Two posts hold up the cast hood over a press's valves. Each stands on a 10 mm steel plate, whose top is zero, and is fixed from below by an M6 x 20 screw. The underside of the hood's 4 mm roof lies at 139 mm, and an M6 x 16 screw comes down through it on the same axis. The nearest valve's side is 20 mm from that axis. The hood weighs under 2 kg and is taken off for service; each press stroke shakes it a little. There is oil mist in the air. The yearly need is 100.

The two faces fix the length at 139 mm. The load is small, so the diameter follows from the screws: 12 mm round bar leaves 3 mm of wall round an M6 thread and stays 14 mm clear of the valve.

Both ends are tapped 14 mm deep. The lower screw enters 10 mm and the upper one 12 mm, so neither reaches the end of its thread before it clamps. The core holes run 3 mm deeper for the tap's lead.

Mild steel bar, sawn square and tapped at both ends, needs no turning of the outside. Steel threads also stand repeated removal of the hood better than threads in a cast boss. Zinc plating protects the bar from rust.

The model, in FreeCAD:

```python
"""Hood pillar."""

import FreeCAD as App
import Part
from FreeCAD import Vector

FLANGE_Z = 453
PILLAR_D = 12
PILLAR_THREAD = 14
HOOD_Z = 419
HOOD_H = 177
HOOD_WALL = 4
PILLAR_L = HOOD_Z + HOOD_H - HOOD_WALL - FLANGE_Z
UP = Vector(0, 0, 1)
DOWN = Vector(0, 0, -1)
PITCH = {2: 0.4, 3: 0.5, 4: 0.7, 5: 0.8, 6: 1, 8: 1.25, 10: 1.5, 12: 1.75, 16: 2}


def boss(d, at, way, length):
    return Part.makeCylinder(d / 2, length, at, way)


def hole(shape, d, at, way, depth):
    return shape.cut(boss(d, at, way, depth))


def tapped(shape, d, at, way, depth):
    """A blind metric thread, with its core hole three pitches deeper."""
    shape = hole(shape, d, at, way, depth)
    return hole(shape, round(d - PITCH[d], 1), at, way, depth + 3 * PITCH[d])


p = boss(PILLAR_D, Vector(0, 0, 0), UP, PILLAR_L)
p = tapped(p, 6, Vector(0, 0, 0), UP, PILLAR_THREAD)
p = tapped(p, 6, Vector(0, 0, PILLAR_L), DOWN, PILLAR_THREAD)

result = p.removeSplitter()
Part.show(result)
```
